A pet feeder is carried by a recessed grip in each side wall; 8,000 grips a year.

- **Wall:** steel sheet 0.76 thick, with powder on both faces. The cut-out is 101 wide and 28.5 high, with corner radii of 3.5. Its centre is the datum.
- **Load:** 165 N upward, if someone lifts the full feeder by one grip.
- **Hand:** four fingers, from outside and below.
- **Outside:** a latch starts 65 above the datum, a window slot 72 to one side. Stand out no more than 8, as the feeder must pass narrow bays.
- **Inside:** dry food slides past. Reach in no more than 30, and leave no opening into the store.
- **Fitting:** from outside, without tools or access to the back.
- **Environment:** -10 to 40 °C, damp.

A closed pocket with a rim and snap features suits one injection moulding, and 8,000 a year can carry a small tool. PP flexes enough to snap in and does not mind damp. It must be an impact copolymer, as plain PP turns brittle at about 0 °C and the feeder may be lifted at -10 °C.

The pocket is 100 × 28 outside and 20 deep, with walls of 2 and a draft of 1.5°. That leaves about 96 × 24 for the fingers. The lower inner corner is a large scoop, so they slide in easily. The upper edge of the mouth, on which they carry the load, would dig into them if it were square, so it is a lip rounded to a radius of 2. The face beside and below the mouth lies lower than the lip, which so keeps its radius to both ends. In lifting, the pocket's top wall bears on the cut edge: 165 / (100 × 0.76) = 2.2 MPa on average.

The rim is 106 × 40 and covers the cut-out all round. Lifting tips its top outward against the upper barb, which is to be tested. Barbs 30 long stand 0.8 proud above and below, with sloping lead-ins. They catch about 0.5 behind the sheet, with 0.4 of play for the powder. The barbs are undercuts, so the tool needs a slide for each. The solid ends of the rim may show sink marks.

The part in FreeCAD (millimetres):

```python
"""Side handle. The origin is on the wall's outer face, 4 above the datum; x runs along the wall, y up and z out."""

import math
import FreeCAD as App
import Part
from FreeCAD import Vector

T = 0.76
GRIP_L = 106
GRIP_H = 40
GRIP_CREST = 5
GRIP_RIM = 2.6
POCKET_L, POCKET_H, POCKET_UP, SCOOP_R = 100, 28, -4, 15
POCKET_DEPTH, GRIP_WALL, DRAFT = 20, 2, 1.5
LIP_R = 2  # the fingers carry the load on this round
BARB_L, BARB_OUT, BARB_RAMP, BARB_GAP = 30, 0.8, 4, 0.4


def prism(points, length):
    """A profile of (y, z) points, extruded along x and centred on x = 0."""
    outline = [Vector(-length / 2, y, z) for y, z in points]
    return Part.Face(Part.makePolygon(outline + outline[:1])).extrude(Vector(length, 0, 0))


def rounded_block(length, width, radius, height, draft):
    """A block on z = 0 with round corners, narrowing upwards by the draft angle."""
    x, y = length / 2 - radius, width / 2 - radius
    sections = []
    for z in (0, height):
        r = radius - z * math.tan(math.radians(draft))
        arcs = [
            Part.makeCircle(r, Vector(cx, cy, z), Vector(0, 0, 1), start, start + 90)
            for cx, cy, start in ((x, y, 0), (-x, y, 90), (-x, -y, 180), (x, -y, 270))
        ]
        edges = []
        for i, arc in enumerate(arcs):
            following = arcs[(i + 1) % 4]
            edges += [arc, Part.makeLine(arc.lastVertex().Point, following.firstVertex().Point)]
        sections.append(Part.Wire(edges))
    return Part.makeLoft(sections, True, True)


def pocket(inset, top):
    """The scoop of the side handle from z = top down, inset from its outside."""
    bottom = inset - POCKET_DEPTH
    sections = []
    for z in (bottom, top):
        grow = z * math.tan(math.radians(DRAFT)) - inset
        x, y = POCKET_L / 2 + grow, POCKET_H / 2 + grow
        corners = [Vector(cx, POCKET_UP + cy, z) for cx, cy in ((-x, -y), (x, -y), (x, y), (-x, y))]
        sections.append(Part.makePolygon(corners + corners[:1]))
    body = Part.makeLoft(sections, True, True)

    scoop = [
        e for e in body.Edges
        if e.CenterOfMass.z < bottom + 1 and e.CenterOfMass.y < POCKET_UP - 1
    ]
    body = body.makeFillet(SCOOP_R - inset, scoop)
    rounds = [
        e for e in body.Edges
        if e.CenterOfMass.z < top - 1 and (abs(e.CenterOfMass.x) > 1 or e.CenterOfMass.y > 0)
    ]
    return body.makeFillet(3 - inset, rounds)


def sunk_face():
    """All that lies under the face inside the frame: flat beside and below the mouth, with a rounded lip above it."""
    h, lip, low = GRIP_H / 2, POCKET_UP + POCKET_H / 2 - GRIP_WALL, GRIP_RIM - 1
    body = prism([(-h, 0), (h, 0), (h, low), (lip, GRIP_CREST - 0.5), (lip, low), (-h, low)], GRIP_L)
    return body.makeFillet(LIP_R, [max(body.Edges, key=lambda e: e.CenterOfMass.z)])


def grip_face():
    """All that lies under the roof-shaped face of the side handle."""
    h, crest = GRIP_H / 2, POCKET_UP + POCKET_H / 2 - GRIP_WALL + 1
    return prism([(-h, 0), (h, 0), (h, GRIP_RIM), (crest, GRIP_CREST), (-h, GRIP_RIM)], 2 * GRIP_L)


# the face is sunk inside a raised frame
panel = rounded_block(POCKET_L - 2 * GRIP_WALL + 2, GRIP_H - 5, 1.5, GRIP_CREST, -DRAFT)
panel = panel.cut(sunk_face())

# barbs that spring out behind the sheet
catch, root, tip = -T - BARB_GAP, POCKET_UP + POCKET_H / 2 - 1, POCKET_UP + POCKET_H / 2 + BARB_OUT
barb = prism([(root, catch), (root, catch - BARB_RAMP - 1), (tip, catch - 0.5), (tip, catch)], BARB_L)
barbs = [barb, barb.mirror(Vector(0, POCKET_UP, 0), Vector(0, 1, 0))]

grip = rounded_block(GRIP_L, GRIP_H, 3, GRIP_CREST + 1, 2 * DRAFT).common(grip_face())
# the rim of the face, without its crest
rim = [e for e in grip.Edges if e.BoundBox.ZMin > 1 and e.CenterOfMass.z < GRIP_CREST - 0.1]
grip = grip.makeFillet(1, rim)
grip = grip.cut(panel)
grip = grip.multiFuse([pocket(0, 0)] + barbs)
grip = grip.cut(pocket(GRIP_WALL, GRIP_CREST))

result = grip.removeSplitter()
Part.show(result)
```
